This piece drives a pool cleaner: water drawn through it must make it snap shut and open again, about 3.6 times a second, for 7.8 million pulses.

Heights from the frame's seat, on the axis, in mm:
- Inlet hole in the seat: 37.6. The seat is the floor of a recess 48.5 across. A rigid socket, bore 43.2, runs from 2.5 to 13; seal on both.
- Outlet: a pipe 31.4 across with a groove of 29 from 95 to 100. A clamping band of 34.7 bore surrounds it from 92 to 100.5. A stop lies at 103.
- Two stiff channels ride on the middle, on opposite sides, and keep it from narrowing; each has room to move 2.5 outward. Each has a plate 17.8 to 19.3 off the axis, with a slot 2.7 x 28.1 centred at height 52.
- The chamber round it is 47.5 across and under suction.
- Flow 4 m³/h, grit to 5 mm; shut, it holds 0.8 bar.
- Chlorinated water; 60,000 a year.

Millions of bends in pool water call for a soft rubber with long life: silicone, moulded with a 2 mm wall. Its life is still to be tested.

The ends are round, 31.2 mm inside. Between them the tube flattens to a waist of 11 x 30 mm, or 259 mm². At 4 m³/h the water runs at 4.3 m/s there, and the lower pressure pulls the flat lips together. Grit of 5 mm passes when it is open. Pressed flat, the waist grows 1.9 mm wider a side, which the chamber allows.

A flange 3 mm thick seals on the seat, squeezed to 2.5 mm, and three ribs press into the socket by 0.65 mm a side. At the outlet an inner lip drops into the pipe's groove under the band, and short ribs keep that end round. Barbed folds at the waist's edges button into the channels.

Two cores meet at the waist, the narrowest place, so each can draw out of its own end. The outlet's core is 31.2 mm across behind the inner lip of 29 mm, so the lip must stretch by 8% to let it out, which silicone does.

The model, in CadQuery:

```python
"""Diaphragm. Its axis is z, with the outlet up. The frame's seat is at z = 10, so each height here is 10 more than from the seat."""

import math
import cadquery as cq

SEAT_S = 10
INLET_BORE = 18.8
SOCKET_R = 21.6
SOCKET_S = (12.5, 23)
WAIST_S, OUTLET_S = 62, 113
INLET_FLANGE_R, INLET_FLANGE_THICK = 23.6, 3  # the socket's end presses on this flange, and squeezes it by a sixth
FLEX_S = (27, 95)  # the part of the diaphragm that flexes
RUBBER, END_R, WAIST_HALF = 2, 17.6, (7.5, 17)
FOLD_S, FOLD_THICK, FOLD_BARB, FOLD_Y = (48, 76), 2.6, 1, 21
OUTLET_RIBS, OUTLET_RIB_PITCH, SEAL_RIBS, SEAL_RIB_PITCH = 5, 4.5, 3, 3
SUPPORT_WALL = 1.5
SUPPORT_Y = 17.8
INNER_R = 14.5
GROOVE_S = (105, 110)
BAND_S, BAND_SEAT_R = (102, 110.5), 17.9


def turned(*points):
    """A solid turned about z, from the corners (radius, z) of its half section."""
    return cq.Workplane("YZ").polyline(points).close().revolve(360, (0, 0, 0), (0, 1, 0))


def both_sides(*half):
    """The corners of an outline that is symmetric about v = 0, from those of one half."""
    return [*half, *((u, -v) for u, v in half[::-1])]


def waist(inset=0.0):
    """The diaphragm between its round ends: flattened across x, so that the two lips can meet."""
    (low, high), (thin, wide) = FLEX_S, WAIST_HALF
    rows = [(low, END_R, END_R), (low + 5, END_R - 0.8, END_R - 0.1), (WAIST_S - 16, thin + 3, wide + 0.2), (WAIST_S, thin, wide),
            (WAIST_S + 14, thin + 2.5, wide + 0.2), (high - 5, END_R - 0.9, END_R - 0.1), (high, END_R, END_R)]
    sections = [cq.Wire.makeEllipse(across - inset, along - inset, cq.Vector(0, 0, s), cq.Vector(0, 0, 1), cq.Vector(0, 1, 0))
                for s, along, across in rows]
    return cq.Workplane(obj=cq.Solid.makeLoft(sections))


def diaphragm_bore():
    (low, high), bore = FLEX_S, END_R - RUBBER
    inlet = turned((0, SEAT_S), (INLET_BORE, SEAT_S), (INLET_BORE - 0.3, SOCKET_S[1] - 2), (bore, low), (0, low))
    outlet = turned((0, high), (bore, high), (bore, GROOVE_S[0]), (INNER_R, GROOVE_S[0] + 0.5), (INNER_R, GROOVE_S[1] - 0.5),
                    (bore, GROOVE_S[1]), (bore, OUTLET_S), (0, OUTLET_S))
    return waist(RUBBER).union(inlet).union(outlet)


def diaphragm_blank():
    low, high = FLEX_S
    plug, top, ledge = SOCKET_R - 0.9, SEAT_S + INLET_FLANGE_THICK, SUPPORT_Y + SUPPORT_WALL
    flange = [(INLET_FLANGE_R, SEAT_S), (INLET_FLANGE_R, top), (plug, top)]
    seal_rib = [(plug, 0.6), (SOCKET_R + 0.65, 0.9), (SOCKET_R + 0.65, 1.6), (plug, 3.3)]
    seal = [(r, top + SEAL_RIB_PITCH * k + s) for k in range(SEAL_RIBS) for r, s in seal_rib]
    half = FOLD_THICK / 2
    fold = both_sides((WAIST_HALF[1] - 1.5, half), (ledge, half), (ledge, half + FOLD_BARB), (ledge + 0.3, half + FOLD_BARB), (FOLD_Y, half - 0.3))

    inlet = turned((0, SEAT_S), *flange, *seal, (END_R, low), (0, low))
    outlet = turned((0, high), (END_R, high), (END_R, BAND_S[0] - 3), (END_R + 1.2, BAND_S[0] - 2), (END_R + 1.2, BAND_S[0]), (BAND_SEAT_R, BAND_S[0]),
                    (BAND_SEAT_R, BAND_S[1]), (BAND_SEAT_R + 0.5, BAND_S[1]), (END_R, OUTLET_S), (0, OUTLET_S))
    body = waist().union(inlet).union(outlet)

    # barbed folds that button into the channels, and short ribs that keep the outlet round
    barbed = cq.Workplane("XY", origin=(0, 0, FOLD_S[0])).polyline(fold).close().extrude(FOLD_S[1] - FOLD_S[0])
    for turn in (90, 270):
        body = body.union(barbed.rotate((0, 0, 0), (0, 0, 1), turn))
    for k in range(OUTLET_RIBS):
        y = (k - (OUTLET_RIBS - 1) / 2) * OUTLET_RIB_PITCH
        out = math.sqrt(END_R ** 2 - (abs(y) + 1.5) ** 2)
        rib = (
            cq.Workplane("XZ", origin=(0, y, 0))
            .polyline([(out - 6, high - 22), (out, high - 12), (out, high - 1),
                       (-out, high - 1), (-out, high - 12), (6 - out, high - 22)])
            .close()
            .extrude(1, both=True)
        )
        body = body.union(rib)
    return body


result = diaphragm_blank().cut(diaphragm_bore())
```
